The rocking suspension arm of a six-wheeled robot ends its swing against a rubber sleeve on a steel core, and this part holds one such core out from the hull's side wall, which is 4 mm aluminium sheet with a 40 mm wide rib behind it. The core's 34 mm flange must seat 65 mm out from the wall and parallel to it; below the flange is a spigot 19.95 mm across and 4 mm long, and an M10 × 75 screw passes through the core, its head 46 mm above the seat. The arm pushes sideways, 25° off the vertical, with up to 5 kN, shock included, 89 mm from the wall; a radius of 37 mm round the core's axis is free, the place is wet and gritty, and 24 are needed a year.

Bending at the wall decides the section: 5 kN × 89 mm = 445 N m. A 40 mm square bar with upright sides would take this at 41.7 MPa if the push were square to a side; at 25° its corner sees 41.7 × (cos 25° + sin 25°) = 55 MPa. A 30 mm bar would see 131 MPa, more than 6061 keeps beside a weld.

So the boss is sawn from 40 mm square 6061 bar, slightly over its final 65 mm, and welded to the wall over the rib. Its flat sides give four straight weld runs. The weld has less section than the bar: a 6 mm fillet all round, 4.2 mm at the throat, sees 66 MPa at its corners. It is laid with 5356 filler, which shears at about 117 MPa; 4043 shears at about 79 MPa, too close.

Welding pulls the boss out of square, so its end is faced and tapped afterwards, on the finished hull.

A recess 20 mm across, bored to H8, and 4.5 mm deep takes the core's spigot with 0.05 to 0.08 mm of play. The spigot carries the shear, and the screw only clamps. The M10 thread starts at the floor of the recess and is 27 mm deep; the screw reaches 24.5 mm into it, about two and a half diameters, which suits a steel screw in aluminium.

The model, in CadQuery:

```python
"""Stop boss."""

import cadquery as cq

PITCH = {3: 0.5, 4: 0.7, 5: 0.8, 6: 1.0, 8: 1.25, 10: 1.5, 12: 1.5, 16: 1.5, 22: 1.5}  # M12 and up: glands and panel parts
TAP_DRILL = {3: 2.5, 4: 3.3, 5: 4.2, 6: 5.0, 8: 6.8, 10: 8.5, 12: 10.5, 16: 14.5, 22: 20.5}
SOCKET_AT = 246
STOP_SPIGOT = (20, 4)
HULL_HALF = 182
SKIN_SET = 3
SIDE_BOSS = 40
STRUT_T = 30
STRUT_AT = SOCKET_AT - 2 - STRUT_T


def tap(m, depth):
    """Blind tapped hole as a solid to cut, its mouth at the origin and running down -z."""
    core, end = TAP_DRILL[m], depth + 2 * PITCH[m]
    return (
        cq.Workplane("XZ")
        .polyline([
            (0, 0),
            (m / 2, 0),
            (m / 2, -depth),
            (core / 2, -depth),
            (core / 2, -end),
            (0, -end - core * 0.18),
        ])
        .close()
        .revolve(360, (0, 0), (0, 1))
    )


top = STRUT_AT + STRUT_T
recess = STOP_SPIGOT[1] + 0.5
thread = 27

length = top - HULL_HALF + SKIN_SET
result = (
    cq.Workplane("XY")
    .box(SIDE_BOSS, SIDE_BOSS, length, centered=(True, True, False))
    .faces(">Z")
    .workplane()
    .hole(STOP_SPIGOT[0], recess)
    .cut(tap(10, thread).translate((0, 0, length - recess)))
)
```
